The operator watches the heads at work through the machine's hood, which is lifted by hand many times a day. Design its window.

Datum is the front edge of the fixed roof sheet, 1.5 mm thick, at its top face. The window continues that face forward to a corner 568 mm away, then goes down at 17 degrees from the vertical to 310 mm below the datum, where a steel rail takes over. The towers on either side have the same outline, with an outside radius of 60 mm at the corner, and stand 1,170 mm apart. The hood swings between them, about an axis 18 mm in front of the datum and 20 mm below it.

Two aluminium ribs, 20 mm wide, follow the outline along the sides, and two bars, 30 mm wide, cross between them. All lie 5 mm inside the outline. The hall is at 15 to 35 °C. Keep the window under 6 kg, because two gas springs lift it. Glare from the lights inside should be damped. Production is 200 a year.

I make the window from one sheet, so no joint crosses the view. Smoked acrylic, 4 mm thick, damps the glare. The developed sheet is about 1,166 x 871 mm and weighs 1.166 x 0.871 x 4 x 1.19 = 4.8 kg. Glass of that thickness would weigh about 10 kg.

The sheet is laser-cut flat and bent hot over a form, with a 56 mm inside radius that gives the towers' 60 mm outside. The single bend needs only a simple form, which suits 200 a year.

The last millimetre above the frame is foam tape. Over 20 °C the acrylic grows about 1.1 mm more than the aluminium across its width, and the tape can shear by the half millimetre at each side. Screws would need holes, where acrylic tends to crack, so there are none. Gaps of 2 mm at the towers and 5 mm at the roof keep the edges free. As the hood opens, the rear edge swings on a radius of 23.9 mm, and the roof sheet's nearest edge is 25.8 mm from the axis, so they pass 2 mm apart.

CAD program (OpenSCAD, mm):

```openscad
// Hood pane. x = 0 lies midway between the towers, y runs to the back and z up; the brief's datum lies at y = 63, z = 1405.

$fn = 180;

HALF_DEPTH = 600;
HEIGHT = 1405;
BROW_Z = 1095;
BROW_LEAN = 17;
CROWN_R = 60;
HOOD_END = 58;
HOOD_X = 583;
PANE = 4;

// Centre of the crown's bend, (y, z).
crown = [-HALF_DEPTH + (HEIGHT - BROW_Z) * tan(BROW_LEAN) + CROWN_R * tan((90 - BROW_LEAN) / 2),
         HEIGHT - CROWN_R];

// A point (y, z) on the sloping front, so far inside its skin; up is measured from the brow.
function slope(up, inset = 0) =
    [-HALF_DEPTH + up * sin(BROW_LEAN) + inset * cos(BROW_LEAN),
     BROW_Z + up * cos(BROW_LEAN) - inset * sin(BROW_LEAN)];

// Points of an arc from angle a to angle b.
function arc(centre, r, a, b) =
    let (n = ceil($fn * abs(b - a) / 360))
    [for (i = [0 : n]) let (w = a + (b - a) * i / n) centre + r * [cos(w), sin(w)]];

// The section of the bent pane, from the hood's end over the crown and down the front.
module section() {
    polygon(concat(
        [[HOOD_END, HEIGHT]],
        arc(crown, CROWN_R, 90, 180 - BROW_LEAN),
        [slope(1), slope(1, PANE)],
        arc(crown, CROWN_R - PANE, 180 - BROW_LEAN, 90),
        [[HOOD_END, HEIGHT - PANE]]
    ));
}

rotate([90, 0, 90])
    linear_extrude(2 * HOOD_X, center = true)
        section();
```
